- Two of these, face to face, grip a carbon tube between two flat plates in an aircraft frame.
- Datum: tube axis. The tube is 25 mm in diameter; each plate's face lies 14.5 mm from the axis.
- Two M3 screws, 31 mm apart across the tube, pass through plates and halves and pull 400 N each.
- Friction alone must stop the tube from sliding: 300 N per pair, at a friction of 0.2.
- Where arms meet, the next clamp's nearest screw is 8.9 mm away, centre to centre.
- A hard landing pushes the tube against one half with up to 1,130 N.
- Outdoors.
- 90,000 a year.

At 90,000 a year this is a moulding, in PA6-GF30. One shape serves as both halves.

The half stands 13.7 mm high from its foot, 0.8 mm short of the tube's axis. A pair therefore never closes, and all the screw force goes into the tube: 2 x 400 x 2 x 0.2 = 320 N of grip. It is 8 mm thick with round ends about the screws, just under the 8.9 mm spacing where arms meet.

The seat bears on 7 mm of tube length, its edges eased so they do not bite. At 1,130 N that is about 6.5 MPa.

Two 4 mm square pockets from the foot take out the thick corners beside the tube and leave 1.5 mm under the seat. They and the 3.5 mm screw holes are drafted from the foot, so one core forms them.

The part in CadQuery (millimetres):

```python
"""Clamp half. The tube's axis is x; the half lies under it, its foot on a plate."""

import math
import cadquery as cq

DRAFT = 1
TUBE_D = 25
CLAMP_H = 14.5  # from the tube's axis to the plate
CLAMP_T = 8
CLAMP_SPAN = 31  # between its two screws
CLAMP_GAP = 1.6  # left between the halves, so that they press on the tube
CLAMP_HOLE = 3.5
CLAMP_CORE_Y, CLAMP_CORE, CLAMP_WALL = 10, (4, 4), 1.5  # coring: its place, its size and the wall it leaves under the tube
LEAD_IN = 0.5


def draft_over(height):
    return abs(height) * math.tan(math.radians(DRAFT))


def clamp_pins():
    """The coring and the screw holes of a clamp half, all drafted from its foot."""
    height = CLAMP_H - CLAMP_GAP / 2
    foot = cq.Workplane("XY", origin=(0, 0, -CLAMP_H))
    wall = cq.Workplane("YZ").circle(TUBE_D / 2 + CLAMP_WALL).extrude(CLAMP_T / 2, both=True)
    cores = (
        foot.pushPoints([(0, -CLAMP_CORE_Y), (0, CLAMP_CORE_Y)])
        .rect(*CLAMP_CORE)
        .extrude(height, taper=DRAFT)
        .cut(wall)
    )
    holes = (
        foot.pushPoints([(0, -CLAMP_SPAN / 2), (0, CLAMP_SPAN / 2)])
        .circle(CLAMP_HOLE / 2 + draft_over(height) / 2)
        .extrude(height, taper=DRAFT / 2)
    )
    return cores.union(holes)


r, t = TUBE_D / 2, CLAMP_T / 2

# seat for a 25 mm tube
seat = (
    cq.Workplane("XY")
    .polyline([(-t, 0), (t, 0), (t, r + LEAD_IN / 2), (t - LEAD_IN, r), (LEAD_IN - t, r), (-t, r + LEAD_IN / 2)])
    .close()
    .revolve(360, (0, 0, 0), (1, 0, 0))
)

half = (
    cq.Workplane("XY", origin=(0, 0, -CLAMP_H))
    .slot2D(CLAMP_SPAN + CLAMP_T, CLAMP_T, 90)
    .extrude(CLAMP_H - CLAMP_GAP / 2, taper=DRAFT / 2)
    .cut(seat)
    .cut(clamp_pins())
)

result = half
```
